- Keeps a motor's leads from chafing where they pass a metal plate inside a robot joint.
- Plate: 2 mm thick. Its slot is 6 mm wide with round ends and follows a 52 mm circle from 293 to 328 degrees (end centres). On the rear the slot widens to 7.6 mm, 0.8 mm deep.
- Leads: three of 1.5 mm at 300, 307 and 314 degrees, and a pair of 0.6 mm at 293 degrees, all on the 52 mm circle.
- The leads already have their plugs on and already pass through the slot when this part is fitted, from the rear.
- A cover is then screwed flat on the plate's rear. It overlaps the widened slot near 322 degrees.
- Vibration; up to 90 °C beside the winding.
- 1,500 pieces a year.

The plugs are already on the leads, so they can't be threaded through closed holes. Four 1.5 mm holes each open outward through a 0.6 mm slit, and the part clips over the leads from the side. The thermistor pair shares one hole.

Silicone stands the heat and is soft enough to spring open at the slits. The body is 6.4 mm wide, 0.4 mm more than the slot, so it holds by its own squeeze. A 0.5 mm chamfer on the front edge starts it into the slot.

At the rear a lip 7.6 mm wide and 0.8 mm thick fills the widened part and stops the body from being pushed through. It ends flush with the plate, where the cover holds it down.

The piece is pressed in a single cavity that holds the whole shape. A pin and a blade form each hole and slit, and a flat plate shuts the mould at the lip, so nothing is undercut.

CAD program (OpenSCAD, mm):

```openscad
// Lead grommet. Clips over the leads by its slits once the plate is on, and grips them in the slot; a column of the cover holds its lip down.

$fn = 360;
eps = 0.01;

LEAD = 0.5;
PLATE_T = 2;
LEAD_PCD = 52;
LEAD_SLOT_W = 6;
LEAD_SLOT = [293, 328];  // the slot lets the phase plug through
LEAD_ANGLES = [for (k = [0:3]) LEAD_SLOT[0] + 7 * k];
GROMMET_GRIP = 0.4;
GROMMET_LIP = 0.8;
GROMMET_SLIT = 0.6;
PHASE_WIRE = 1.5;

module at_lead(angle) {
    rotate(angle) translate([LEAD_PCD / 2, 0, 0]) children();
}

// half of the cross-section, from the middle of the slot outwards
module half_section() {
    body = (LEAD_SLOT_W + GROMMET_GRIP) / 2;
    lip = LEAD_SLOT_W / 2 + GROMMET_LIP;
    polygon([
        [0, 0],
        [body - LEAD, 0],
        [body, LEAD],
        [body, PLATE_T - GROMMET_LIP],
        [lip, PLATE_T - GROMMET_LIP],
        [lip, PLATE_T],
        [0, PLATE_T]
    ]);
}

module body() {
    rotate(LEAD_SLOT[0])
        rotate_extrude(angle = LEAD_SLOT[1] - LEAD_SLOT[0])
            translate([LEAD_PCD / 2, 0]) {
                half_section();
                mirror([1, 0]) half_section();
            }
    // round ends
    for (angle = LEAD_SLOT)
        at_lead(angle) rotate_extrude() half_section();
}

difference() {
    body();
    for (angle = LEAD_ANGLES)
        at_lead(angle) translate([0, 0, -eps]) {
            cylinder(d = PHASE_WIRE, h = PLATE_T + 2 * eps);
            translate([0, -GROMMET_SLIT / 2, 0])
                cube([LEAD_SLOT_W, GROMMET_SLIT, PLATE_T + 2 * eps]);
        }
}
```
